- Carries a robot joint's whole output from gear to next link, and must strain measurably, so that bonded gauges can read the torque.
- Gear side: a 110 mm disc, and twelve M5 screws on a 100 mm circle, which go in from the link's side.
- Link side: a 64 mm pilot bore 2 mm deep, eight M8 screws on a 48 mm circle, and a 6 mm dowel on that circle.
- Centre: a 28 mm guide tube, 26.4 inside, is bonded in.
- A ring-shaped circuit board, 66 to 116 mm across, is screwed to the part's link side by two M2 screws on a 100 mm circle. Gauges need room beneath it.
- Torque: 369 N m continuous, 560 peak. Tilting: up to 480 N m in regular use, reversing; 560 peak.
- Room: 122 mm across, 30 mm long.
- 1200 a year.

A hub and a rim joined by six spokes strain in a known place, so I turn a ring from 42CrMo4, 116 mm across and 26 mm long, and mill six curved windows.

The windows are 10 mm wide with round ends, on a 38 mm radius. They leave spokes 6 mm wide at the waist and 10.5 mm deep. At 369 N m each takes 369 / (6 × 0.038) = 1620 N. On the round flank, 2.7 mm from the waist, that gives about 44 MPa, or 210 microstrain, a good signal.

Tilting bends the spokes where they leave the hub. A recess 1.5 mm deep gives the gauges room under the board, and its corners have a 2 mm radius to ease that spot. I still estimate about 350 MPa there, near the steel's fatigue limit, so it needs a test.

The hub has M8 threads, the dowel hole and the tube's seat. The M5 heads are sunk into the rim below the board.

The part in CadQuery (millimetres):

```python
"""Torque sensor 32."""

import math
import cadquery as cq

HUB_HEIGHT, PILOT, SEAL_PLATE = 8, 2, 5
PLAY = 0.025
GLUE = 0.04
LEAD_IN = 0.5
SPOKES = 6
GAUGE_RECESS = 1.5
BOARD_SCREW = 2
BOARD_BACK = HUB_HEIGHT - GAUGE_RECESS
PITCH = {2: 0.4, 2.5: 0.45, 3: 0.5, 4: 0.7, 5: 0.8, 6: 1, 8: 1.25, 12: 1.75}
CLEARANCE = {2: 2.4, 2.5: 2.9, 3: 3.4, 4: 4.5, 5: 5.5, 6: 6.6, 8: 9}
HEADS = {2: (3.8, 1.5), 2.5: (4.5, 2), 3: (5.5, 2.5), 4: (7, 3), 5: (8.5, 4), 6: (10, 5), 8: (13, 6), 12: (18, 10)}  # ISO 4762: head, key
TUBE_START = 3

# Radii (_r), widths (_w) and threads (_m), and the stations (z_) that follow from them
bolts, bolt_m, link_m, dowel = 12, 5, 8, (6, 16)
spline_r, spline_bolt_r, sensor_r, hub_r, link_bolt_r, slot_r, tube_r = 55, 50, 58, 32, 24, 38, 14
sensor_w, slot_w, spoke_w, root_r, tube_w = 11, 10, 6, 2, 0.8
play = 3 * PLAY
z_plate = HUB_HEIGHT + sensor_w
z_spline = z_plate + SEAL_PLATE
z_spline_head = HUB_HEIGHT + bolt_m + 0.3
rim_r = slot_r + slot_w / 2 + 0.5


def polar(radius, degrees):
    return radius * math.cos(math.radians(degrees)), radius * math.sin(math.radians(degrees))


def chamfered(profile):
    """A closed profile of (radius, z) or (radius, z, chamfer), as plain points."""
    points = []
    for before, corner, after in zip(profile[-1:] + profile, profile, profile[1:] + profile[:1]):
        if len(corner) == 2:
            points.append(corner)
            continue
        for other in (before, after):
            share = corner[2] / math.dist(corner[:2], other[:2])
            points.append(tuple(a + (b - a) * share for a, b in zip(corner[:2], other)))
    return points


def torque_sensor_profile():
    lip, relief, bore = z_spline + PILOT, z_plate - 0.5, tube_r - tube_w
    outside = [(hub_r - PLAY, 0, 0.3), (hub_r - PLAY, BOARD_BACK), (sensor_r, BOARD_BACK, 0.3), (sensor_r, lip, 0.3)]
    back = [(spline_r + play, lip, LEAD_IN), (spline_r + play, z_plate), (rim_r, z_plate), (rim_r, relief)]
    return outside + back + [(tube_r + GLUE, relief, LEAD_IN), (tube_r + GLUE, TUBE_START - 0.3), (bore, TUBE_START - 0.3), (bore, 0, LEAD_IN)]


def gauge_recess():
    """From and to: the board lies on the stiff rim alone, and stands clear of hub, spokes and gauges."""
    return hub_r + 0.3, rim_r


def recess_section():
    """The corners of the gauges' recess are round, for the spokes bend most where they leave the hub"""
    inner, outer = gauge_recess()
    return (
        cq.Workplane("XZ")
        .moveTo(inner, 0)
        .lineTo(outer, 0)
        .lineTo(outer, HUB_HEIGHT - root_r)
        .tangentArcPoint((outer - root_r, HUB_HEIGHT), relative=False)
        .lineTo(inner + root_r, HUB_HEIGHT)
        .tangentArcPoint((inner, HUB_HEIGHT - root_r), relative=False)
        .close()
    )


def sensor_slots():
    """Start and end angle of each window's centre line; the spokes stand between them."""
    half = math.degrees(math.asin((spoke_w + slot_w) / 2 / slot_r))
    return [(360 * k / SPOKES + half, 360 * (k + 1) / SPOKES - half) for k in range(SPOKES)]


def level(z):
    return cq.Workplane("XY", origin=(0, 0, z))


piece = cq.Workplane("XZ").polyline(chamfered(torque_sensor_profile())).close().revolve(360, (0, 0), (0, 1))
piece = piece.cut(recess_section().revolve(360, (0, 0), (0, 1)))

# Windows between the spokes
inner, outer = slot_r - slot_w / 2, slot_r + slot_w / 2
for start, end in sensor_slots():
    middle = (start + end) / 2
    window = (
        level(BOARD_BACK)
        .moveTo(*polar(outer, start))
        .threePointArc(polar(outer, middle), polar(outer, end))
        .tangentArcPoint(polar(inner, end), relative=False)
        .threePointArc(polar(inner, middle), polar(inner, start))
        .tangentArcPoint(polar(outer, start), relative=False)
        .close()
        .extrude(z_plate - BOARD_BACK)
    )
    piece = piece.cut(window)

# Spline bolts, with sunk heads
spline_heads = level(BOARD_BACK).polarArray(spline_bolt_r, 180 / bolts, 360, bolts).circle((HEADS[bolt_m][0] + 0.5) / 2).extrude(z_spline_head - BOARD_BACK)
spline_shanks = level(z_spline_head).polarArray(spline_bolt_r, 180 / bolts, 360, bolts).circle(CLEARANCE[bolt_m] / 2).extrude(z_plate - z_spline_head)
piece = piece.cut(spline_heads).cut(spline_shanks)

# Link bolts, tapped through
piece = piece.cut(level(0).polarArray(link_bolt_r, 22.5, 360, 8).circle(link_m / 2).extrude(z_plate - 0.5))

# Board screws: thread and tap drill
board_bolts = [(0, spline_bolt_r), (0, -spline_bolt_r)]
board_pitch = PITCH[BOARD_SCREW]
piece = piece.cut(level(BOARD_BACK).pushPoints(board_bolts).circle(BOARD_SCREW / 2).extrude(4.2))
piece = piece.cut(level(BOARD_BACK).pushPoints(board_bolts).circle((BOARD_SCREW - board_pitch) / 2).extrude(4.2 + 3 * board_pitch))

# Dowel: reamed bore and its drill
piece = piece.cut(level(0).center(0, link_bolt_r).circle(dowel[0] / 2).extrude(dowel[1] / 2))
piece = piece.cut(level(0).center(0, link_bolt_r).circle((dowel[0] - 0.2) / 2).extrude(dowel[1] / 2 + 1))

result = piece
```
